- A drone's landing leg is fixed under the lower of two body plates. This part carries some of the leg's bending moment to the upper plate. Each leg has two.
- Datum: the lower plate's top, with x outward from the point where the leg's axis meets the plate's underside. The upper plate's underside is 24 mm higher.
- Two M3 screws run down into the leg's fitting, at x = -5.5 and x = 3.5. The inner one is 12 mm long and must be tightened before the upper plate goes on. The outer one is 32 mm long and comes through the upper plate.
- The lower plate is 1.5 mm thick, the upper 1.2 mm.
- Worst case: 21 N m per leg in a hard landing, so 10.5 N m here.
- 800 a year.

The two screws ask for two heights. A 5 mm foot under the short screw lets it reach 5.5 mm into the leg's fitting. A full 24 mm web round the long screw keeps the plates apart and gives that screw 5.3 mm of thread.

If the plates take the whole moment as a couple, 25.4 mm apart, the upper one pushes with about 415 N. At the top of the foot, 19 mm lower, the 9.5 x 6 mm web with its hole then sees 7,900 / 85 = 93 MPa. 6061-T6 carries that easily.

The part is sawn from 6 mm flat bar, and its top and step are milled. Both 3.4 mm holes run parallel, so one jig drills them from the same side.

The model, in CadQuery:

```python
"""Leg bracket. z = 0 on the lower plate. Both screws go on into the leg socket; the long one also clamps the upper plate."""

import cadquery as cq

M3_CLEAR = 3.4
LOWER_TOP, UPPER_UNDER = -11, 13
LEG_ROWS = (-5.5, 3.5)
BRACKET_X, BRACKET_T, BRACKET_FOOT_H, BRACKET_WEB_X = (-8.5, 7.5), 6, 5, -2  # takes a leg's moment up to the upper plate

foot = cq.Workplane("XY", origin=(BRACKET_X[0], 0, 0)).box(
    BRACKET_X[1] - BRACKET_X[0], BRACKET_T, BRACKET_FOOT_H, centered=(False, True, False)
)
web = cq.Workplane("XY", origin=(BRACKET_WEB_X, 0, 0)).box(
    BRACKET_X[1] - BRACKET_WEB_X, BRACKET_T, UPPER_UNDER - LOWER_TOP, centered=(False, True, False)
)
bracket = (
    foot.union(web)
    .faces(">Z")
    .workplane(origin=(0, 0, 0))
    .pushPoints([(x, 0) for x in LEG_ROWS])
    .hole(M3_CLEAR)
)

result = bracket
```
